Behind the needle of a taping machine, a driven roller presses the work onto a free roller that lies flush in the needle plate. The part wanted here holds the free roller.

- Datum: the plate's upper face, at the middle of the roller. The plate is 2.3 mm thick, and the part hangs under it.
- Roller: 16 mm across and 24 mm long, its axis 8 mm below the datum. It turns on a 6 mm shoulder screw with an M5 thread, held at the front end only.
- Load: 110 N downward on the roller's middle.
- Nothing may stand above the plate, where cloth slides.
- Toward the knife, the edge of the bed's opening is 10 mm from the roller's axis.
- Lint and some oil. 40 pieces a year.

This is a small cantilever bracket, so I look at what pulls it off the plate. The block starts 0.5 mm in front of the roller and is 12 mm deep. Under 110 N it tips about its front edge, 24.5 mm from the load, and its screws sit 6 mm from that edge: 110 × 24.5 / 6 = 450 N. Two M3 screws share that easily. They come from above with sunk heads, so the cloth meets nothing.

A sawn piece of S235 flat bar is enough, 19 x 12 x 14 mm, tapped and blackened. The M5 thread runs through the whole 12 mm, on the roller's axis. The M3 threads stand 6.5 mm to each side of it, 7 mm deep, and so miss it. At 9.5 mm from the axis, the block's side just clears the bed's opening.

The model, in CadQuery:

```python
"""Idler block."""

import cadquery as cq

GAUGE_13 = 2.28
IDLER_D = 16
IDLER_BLOCK_Y, IDLER_SCREWS = (-24.5, -12.5), (-6.5, 6.5)


y0, y1 = IDLER_BLOCK_Y
result = (
    cq.Workplane("XY", origin=(0, y0, -GAUGE_13 - 14))
    .box(19, y1 - y0, 14, centered=(True, False, False))
    .faces(">Y")
    .workplane(origin=(0, y1, -IDLER_D / 2))
    .hole(5)
    .faces(">Z")
    .workplane(origin=(0, (y0 + y1) / 2, -GAUGE_13))
    .pushPoints([(x, 0) for x in IDLER_SCREWS])
    .hole(3, 7)
)
```
